- Stiffens the flat roof of a suction chamber from below, so that it doesn't cave in.
- The roof is 3 mm sheet and spans 718 mm between two upright walls.
- Ribs go from wall to wall at the roof's middle and 700 mm to either side. Full-height bulkheads stand 400 mm to either side of the middle, so the middle rib bears the widest strip, 400 mm.
- Suction reaches 5 kPa when the dampers are shut at full speed: 0.005 x 400 = 2 N for each millimetre of rib.
- A seal weld runs along both walls, in the corner under the roof, and must not be interrupted.
- Room: a guard on the back wall begins 117 mm below the roof.
- Clean air with a trace of oil, up to 40 °C.
- 240 a year.

A plate standing on edge gives the most depth for its weight. This one is 5 mm thick and 40 mm deep. Taken alone, without the roof's help, it sees 2 x 718² / 8 / 1,333 = 97 N/mm² at mid-span, against a yield of 235 for S235. It also stays well above the guard.

The rib is 694 mm long and stops 12 mm short of each wall. The seal weld can then run through the corner without a break, and can be reached for repair.

Bending fades toward the walls, so the last 40 mm at each end slope down from full depth to 10 mm. That also avoids an abrupt change of stiffness where the rib stops.

It is a plain laser-cut blank with no folds or holes. It is welded under the roof and painted with the chamber.

The model, in build123d:

```python
"""Roof rib, drawn upside down: the roof's underside is y = 0, and the rib's depth runs toward +y."""

from build123d import *

SHEET = 3
PLATE = 5
RIB_W = 40
RIB_NOSE = 10
RIB_GAP = 12
DEPTH = 724
SIDE = DEPTH / 2
IN_Y = SIDE - SHEET


def outline(points, radius=0):
    """A polygon through the points, with rounded corners if a radius is given."""
    turning = sum(a[0] * b[1] - b[0] * a[1] for a, b in zip(points, [*points[1:], points[0]]))
    with BuildSketch() as sketch:
        Polygon(*(points if turning > 0 else points[::-1]), align=None)
        if radius:
            fillet(sketch.vertices(), radius)
    return sketch.sketch


def mirrored(points):
    return [(-u, v) for u, v in points[::-1]]


length = 2 * (IN_Y - RIB_GAP)

half = [(length / 2, 0), (length / 2, RIB_NOSE), (length / 2 - RIB_W, RIB_W)]
with BuildPart() as part:
    extrude(outline([*half, *mirrored(half)]), PLATE / 2, both=True)

result = part.part
```
